The drive that turns a picking robot's tool stands upright in the middle of the base plate. This part carries it, and the cover over it. Datum: the robot's upright axis, with angles in plan.

- Base plate below: a 72 mm bore, and M5 threads at radius 55, at 30°, 150° and 270°.
- Reducer, set in from above: pilot 64 mm, flange 86 mm, four M4 on a 79 mm circle, the first at 210°.
- Cover: round flange 124 mm across on a soft gasket; four M4 at radius 56, the first at 255°. The gasket lies over the M5 screws, so nothing may stand up there.
- Two leads rise through a 32 × 13 mm slot in the plate, at radius 50.5 and 210°, long side across the radius. Their plugs must pass.
- Torque: 36 N m peak, reversing.
- The drive's shaft must stand on the plate's axis.
- 300 a year.

Centring comes first, so the part is a turned 6061 disc. Its lower spigot, 71.95 mm across and 6 mm long, and the reducer's 64 mm bore are cut in one chucking and share one axis.

The disc is 124 mm across, to match the cover's flange, and 8 mm thick. That gives the M4 screws of reducer and cover threads two diameters long, tapped right through.

The three M5 screws lie under the gasket. I use low button heads and sink them 2.9 mm, just below the face. Ordinary cap heads are 5 mm high and would leave only 3 mm to clamp; here 5.1 mm remains. At 36 N m each screw has to hold 36 / 0.055 / 3 = 220 N by friction, which is little for an M5.

The cable slot repeats the plate's. Its upper edge is chamfered by 0.5 mm, because the leads lean on it.

CAD program (CadQuery, mm):

```python
"""Fourth mount."""

import math
import cadquery as cq

CLEAR = {3: 3.4, 4: 4.5, 5: 5.5, 6: 6.6, 8: 9}
LEAD_IN = 0.5
MOUNT_D, MOUNT_T, MOUNT_SPIGOT, MOUNT_SPIGOT_L = 124, 8, 72, 6
MOUNT_SCREW_R, MOUNT_SCREW_BORE = 55, (10.5, 2.9)  # button heads lie under the gasket and still clamp a whole diameter of metal
FOURTH_PILOT = 64
FOURTH_PCD = 79
RIB_ANGLE = 210
RISER_R = 50.5
RISER_SLOT = (32, 13)
TOP_SCREW_R = 56


def polar(r, angle):
    return r * math.cos(math.radians(angle)), r * math.sin(math.radians(angle))


def circle_of(d, count, start=0):
    return [polar(d / 2, start + 360 / count * k) for k in range(count)]


MOUNT_SCREWS = circle_of(2 * MOUNT_SCREW_R, 3, RIB_ANGLE + 60)
TOP_SCREWS = circle_of(2 * TOP_SCREW_R, 4, RIB_ANGLE + 45)
FOURTH_SCREWS = circle_of(FOURTH_PCD, 4, RIB_ANGLE)


def mount_profile():
    """From the spigot's end to the top face."""
    spigot, outer = (MOUNT_SPIGOT - 0.05) / 2, MOUNT_D / 2
    return [(spigot - LEAD_IN, -MOUNT_SPIGOT_L), (spigot, LEAD_IN - MOUNT_SPIGOT_L), (spigot, 0), (outer, 0), (outer, MOUNT_T)]


bore = FOURTH_PILOT / 2
mount = (
    cq.Workplane("XZ")
    .polyline([(bore, -MOUNT_SPIGOT_L), *mount_profile(), (bore + LEAD_IN, MOUNT_T), (bore, MOUNT_T - LEAD_IN)])
    .close()
    .revolve(360, (0, 0, 0), (0, 1, 0))
)

riser_slot = (
    cq.Workplane("XY")
    .transformed(rotate=(0, 0, RIB_ANGLE))
    .center(RISER_R, 0)
    .slot2D(*RISER_SLOT, angle=90)
    .extrude(MOUNT_T)
)
mount = (
    mount.cut(riser_slot)
    .faces(">Z")
    .edges()
    .filter(lambda e: e.Center().x < -RISER_R / 2)
    .chamfer(LEAD_IN)  # the leads lean on this edge
)

mount = (
    mount.faces(">Z")
    .workplane(origin=(0, 0, 0))
    .pushPoints(FOURTH_SCREWS + TOP_SCREWS)
    .hole(4)
    .faces(">Z")
    .workplane(origin=(0, 0, 0))
    .pushPoints(MOUNT_SCREWS)
    .cboreHole(CLEAR[5], *MOUNT_SCREW_BORE)
)

result = mount
```
